Three power leads leave a motor through a notch in its rear cover. A tug on them must not reach their soldered ends. This piece works in pairs, laid face to face round the leads.

- Leads: 2.5 mm over the insulation, side by side 4 mm apart, running radially outward. The middle one is the datum.
- Barrel's end face: two M3 threads, 9.5 mm to either side of the datum and 34 mm from the shaft axis along it, 7.5 mm deep. The face spans radii of 32 to 40 mm.
- Notch: 27 mm wide and 8.5 mm high, screw heads of 1.65 mm included.
- The insulation must not be cut. Leads carry 10 A, 20 A for moments, and the barrel may reach 100 °C.
- 12,000 pieces a year.

Both halves are the same piece, so one mould serves the pair. Glass-filled, flame-retardant nylon keeps its clamping force on a warm barrel and insulates.

Each half is 8 x 26 mm and 3.2 mm thick. The pair with its screw heads is 8.05 mm high, inside the 8.5 mm notch. Two 3.4 mm holes, 19 mm apart, pass the screws.

Three half-round grooves lie 4 mm apart. Their radius of 1.3 mm leaves the leads 0.05 mm free, so the groove alone would not hold. Two ribs in each groove sink 0.2 mm into the insulation and do the gripping; their flat crests, 0.8 mm wide, press without cutting. The groove mouths flare by 0.3 mm, so that a bent lead does not bear on a sharp edge. The sides have 1° of draft from the meeting face.

The model, in CadQuery:

```python
"""Lead clamp. z = 0 meets the other half, and x runs along the leads."""

import cadquery as cq

LEAD_IN = 0.5
EDGE = 0.3
LEAD_CLAMP_L = 8
LEAD_CLAMP_W = 26
LEAD_CLAMP_T = 3.2
LEAD_SCREW_Y, LEAD_SCREW_HOLE = 9.5, 3.4
LEAD_PITCH, LEAD_PLAY = 4, 0.1
BITE, BITE_X, BITE_W = 0.2, 1.6, 0.8  # two ribs in each groove sink this far into the lead's insulation
PHASE_D = 2.5


def lead_grooves():
    """The ways of the three leads along x, about z = 0: flared at both mouths, with two ribs."""
    r, end = (PHASE_D + LEAD_PLAY) / 2, LEAD_CLAMP_L / 2
    crest = PHASE_D / 2 - BITE
    half = [
        (BITE_X - BITE_W, r),
        (BITE_X - BITE_W / 2, crest),
        (BITE_X + BITE_W / 2, crest),
        (BITE_X + BITE_W, r),
        (end - LEAD_IN, r),
        (end, r + EDGE),
        (end, 0),
    ]
    groove = (
        cq.Workplane("XY")
        .polyline([(-x, y) for x, y in reversed(half)] + half)
        .close()
        .revolve(360, (0, 0), (1, 0))
    )
    return [groove.translate((0, k * LEAD_PITCH, 0)) for k in (-1, 0, 1)]


plan = cq.Sketch().rect(LEAD_CLAMP_L, LEAD_CLAMP_W).vertices().fillet(1.5).reset()
clamp = cq.Workplane("XY").placeSketch(plan).extrude(LEAD_CLAMP_T, taper=1)
for groove in lead_grooves():
    clamp = clamp.cut(groove)
clamp = (
    clamp.faces(">Z")
    .workplane(origin=(0, 0, 0))
    .pushPoints([(0, -LEAD_SCREW_Y), (0, LEAD_SCREW_Y)])
    .hole(LEAD_SCREW_HOLE)
)

result = clamp
```
